- 1,000 a year, five in each prosthetic hand. Every one turns a motor's rotation into the pull that bends a finger, or the push that bends the thumb.
- Datum: the cross pin that joins the nut to its link; x points to the link.
- It slides in a 6.5 mm aluminium guide bore, without turning, over a stroke of 11.3 mm at about 10 mm/s.
- Steel screw: 4 mm, 0.9 mm lead. Its tip lies at x = -14 mm with the finger open and at -2.7 mm with it closed. A bearing stands 18.9 mm behind the pin when closed.
- Link: 2.5 mm thick with a 2.2 mm end radius. It swings up to 12° and stops the nut from turning.
- Pin: 2 x 6 mm, grooved, fixed in the nut.
- Load: 480 N held, finger open; 235 N while moving. Greased, some dust.

Sliding on a steel screw and in a metal guide at once calls for a bearing metal: phosphor bronze, turned from bar. The nickel plating planned for it must be left off: it would cover the thread and the body, and nickel, which galls easily, would run on the steel and the aluminium in place of the bronze.

The body is 6.46 mm in diameter and runs from x = -18.6 to 2.3, which leaves 0.3 mm to the bearing when the finger is closed. The thread is tapped from the rear and runs out into the slot. With the finger open only 4.6 mm, five turns, are engaged; there 480 N gives about 19 MPa on the flanks.

The nose has a 2.7 mm slot, 0.1 mm wider than the link on each side. Its floor at x = -2.6 clears the link's round end, and the screw's tip stays just behind it. The pin presses into a 2 mm cross hole. Each cheek holds about 1.45 mm of it, so the held load makes 83 MPa. Both ends are chamfered, so the nut enters its guide easily.

The part in CadQuery (millimetres):

```python
"""Spindle nut."""

import cadquery as cq

RUN = 0.04
PRESS_D = 2
CLEVIS_R = 2.2
NUT_D = 6.5
NUT_NOSE = 2.3
NUT_THREAD_END = -1.6
NUT_REAR = -18.6
NUT_SLOT = 2.7
SCREW_D = 4
SCREW_LEAD = 0.9


def tapped(x, d, depth, pitch):
    """A blind thread, with its core hole running on past the tap."""
    start = cq.Workplane("YZ", origin=(x, 0, 0))
    thread = start.circle(d / 2).extrude(depth)
    core = start.circle((d - pitch) / 2).extrude(depth + 2 * pitch)
    return thread.union(core)


d = NUT_D - RUN
body = (
    cq.Workplane("XY")
    .polyline([
        (NUT_REAR, 0),
        (NUT_REAR, (d - 0.6) / 2),
        (NUT_REAR + 0.6, d / 2),
        (NUT_NOSE - 0.7, d / 2),
        (NUT_NOSE, (d - 1.4) / 2),
        (NUT_NOSE, 0),
    ])
    .close()
    .revolve(360, (0, 0, 0), (1, 0, 0))
)
slot = (
    cq.Workplane("XY", origin=(-CLEVIS_R - 0.4, 0, 0))
    .box(5 + CLEVIS_R + 0.4, NUT_SLOT, 10, centered=(False, True, True))
)
pin_hole = cq.Workplane("XZ").circle(PRESS_D / 2).extrude(5, both=True)

result = (
    body
    .cut(tapped(NUT_REAR, SCREW_D, NUT_THREAD_END - NUT_REAR, SCREW_LEAD))
    .cut(slot)
    .cut(pin_hole)
)
```
